An 18 mm welding cable leaves a robot's turret sideways and must be held there, so that the twist of the slewing axis stays inside and a snagged loop, pulling 200 N, does not reach it. From the midpoint of two M6 threads, 28 mm apart on the turret's flat top, the cable runs outward, square to the line of the screws and 61 mm above the top, through an M32 cable gland with a lock nut 36 mm across flats; the flat top ends 17 mm outward. Inward, a hood's wall stands at 20 mm, and a screw lug of 8 mm radius has its centre 10 mm inward and 36 mm to one side. The hall is dusty, with weld spatter, and 400 a year are wanted.

One bent plate does the job: a foot under the two screws and an upright leg with a 32.5 mm hole for the gland. It is laser-cut from 6.35 mm S235, bent once and powder-coated.

The bend starts 22 mm outward of the screws, just past the edge of the turret's top, so the foot bears right out to that edge. The leg is 56 mm wide and rises 28 mm above the gland's centre. That leaves nearly 12 mm of metal round the hole and room for the lock nut's corners.

A 200 N pull at 61 mm gives 12 N m, or about 32 MPa at the bend, far below the steel's 235.

Toward the hood the foot narrows from 56 to 44 mm. At full width it would touch the hood's screw lug.

The part in CadQuery (millimetres):

```python
"""Cable bracket.

x points outward along the cable, z up. The origin is level with the turret's flat top, 22 mm outward of the midpoint of the screws, where the bend starts.
STAY_X, STAY_Y and the points of STAY_HOLES are in the turret's own frame, whose -y is outward here.
"""

import cadquery as cq

CLEAR = {6: 6.6}

STAY_X, WELD_CABLE_Z = -28, 61  # where the welding cable leaves the turret on its right; its height over the plateau
STAY_HOLES = [(STAY_X + way * 14, -114) for way in (-1, 1)]
BRACKET_T = 6.35
BRACKET_R = 9
STAY_Y, STAY_W = -136, 56
GLAND_D = 32.5

outer = BRACKET_R + BRACKET_T
top = WELD_CABLE_Z + STAY_W / 2

foot = (
    cq.Workplane("XY")
    .polyline([(0, -STAY_W / 2), (-10, -STAY_W / 2), (-36, -22), (-36, 22), (-10, STAY_W / 2), (0, STAY_W / 2)])
    .close()
    .extrude(BRACKET_T)
    .edges("|Z")
    .edges("<X")
    .fillet(6)
)

leg = (
    cq.Workplane("XZ")
    .moveTo(-1, 0)
    .lineTo(0, 0)
    .tangentArcPoint((outer, outer), relative=False)
    .lineTo(outer, top)
    .lineTo(BRACKET_R, top)
    .lineTo(BRACKET_R, outer)
    .tangentArcPoint((0, BRACKET_T), relative=False)
    .lineTo(-1, BRACKET_T)
    .close()
    .extrude(STAY_W / 2, both=True)
)

# foot screws
screws = (
    cq.Workplane("XY")
    .pushPoints([(STAY_Y - y, x - STAY_X) for x, y in STAY_HOLES])
    .circle(CLEAR[6] / 2)
    .extrude(BRACKET_T)
)

# gland hole
gland = (
    cq.Workplane("YZ", origin=(BRACKET_R, 0, WELD_CABLE_Z))
    .circle(GLAND_D / 2)
    .extrude(BRACKET_T)
)

result = foot.union(leg).cut(screws).cut(gland)
```
